Each drive wheel of a garden robot needs a shaft between its gearmotor and the wheel. Positions run outward from the gearbox face, in mm.
- Gearbox output: a tang 4.8 thick on an 8 mm shaft, from 2.5 to 10.5. The gearbox pilot ends at 2.
- Two ball bearings, 12 × 24 × 6, at 14–20 and 30–36, in a housing. The shaft must locate both ways in them.
- Lip seal for a 12 mm shaft at 40–45. Bearings and seal are fitted over the wheel end.
- Housing ends at 46. Its bore is at least 24 up to the first bearing.
- Wheel hub: its socket runs from 48.5 to 70 and is driven without slip. A 3 mm web closes it, held against the shaft's end by an M5 screw from outside.
- Torque 2 N m, peak 4 N m, both ways.
- Radial load 74 N at 64, the machine's whole weight on one wheel.
- Wet grass and fertiliser outside the seal.
- 40,000 a year.

Fits for bearings and seal, at 40,000 a year, point to bar turning. Stainless 303 cuts freely and resists wet grass.

The shaft steps down toward the wheel, so everything slides on from that end. A 15 mm head stops the inner bearing at 14. The bearing seats measure 12.01 mm for a light press. A circlip groove at 36.1 holds the outer bearing, and the seal's track is 11.95 mm, so the bearings pass over it unharmed. A cone then leads down to 11 mm, which spares the seal's lip.

The head has a milled slot 5 mm wide and 8 mm deep; the tang floats 0.1 mm each side. Two flats, 8.5 mm apart from 48 to the end, drive the wheel, and an M5 thread 11 mm deep takes its screw.

Bending is highest near the circlip groove: 74 N × 27.9 mm on an 11.5 mm core gives about 14 MPa, so there is ample room for shocks.

The part in OpenSCAD (millimetres):

```openscad
// Wheel axle. Its slot takes the gearbox's tang, its flats the wheel.

$fn = 96;
eps = 0.01;

housing_l = 46;
axle_d = 12;
bearings_at = [14, 30];
axle_head_d = 15;
axle_start = 3;
axle_slot = 5;
axle_slot_depth = 8;
axle_flats = 8.5;
axle_flats_at = 48;
axle_end = 70;
axle_tap = 11;
axle_drill = 14;
axle_point = 1.25;
// the bearings pass over the seal's track, and the seal's lip over the flats
track_d = 11.95;
axle_end_d = 11;
// DIN 471 - 12
ring_at = 36.1;
ring_groove_d = 11.5;
ring_groove_w = 1.1;

// A body of revolution about an upright axis, from [r, z] corners.
module turned(profile) {
    rotate_extrude() polygon(profile);
}

module axle_blank() {
    r = axle_d / 2 + 0.005;
    ring = ring_groove_d / 2;
    track = track_d / 2;
    end = axle_end_d / 2;
    turned([
        [0, axle_start],
        [axle_head_d / 2 - 0.5, axle_start],
        [axle_head_d / 2, axle_start + 0.5],
        [axle_head_d / 2, bearings_at[0]],
        [r, bearings_at[0]],
        [r, ring_at],
        [ring, ring_at],
        [ring, ring_at + ring_groove_w],
        [track, ring_at + ring_groove_w],
        [track, housing_l],
        [end, axle_flats_at - 0.5],
        [end, axle_end - 1],
        [end - 0.6, axle_end],
        [0, axle_end]
    ]);
}

module tapped_hole() {
    turned([
        [0, axle_end + eps],
        [2.5, axle_end + eps],
        [2.5, axle_end - axle_tap],
        [2.1, axle_end - axle_tap],
        [2.1, axle_end - axle_drill],
        [0, axle_end - axle_drill - axle_point]
    ]);
}

module axle() {
    difference() {
        axle_blank();
        translate([-10, -axle_slot / 2, axle_start - eps])
            cube([20, axle_slot, axle_slot_depth + eps]);
        for (side = [1, -1])
            translate([-10, side * (axle_flats / 2 + 2) - 2, axle_flats_at])
                cube([20, 4, 30]);
        tapped_hole();
    }
}

axle();
```
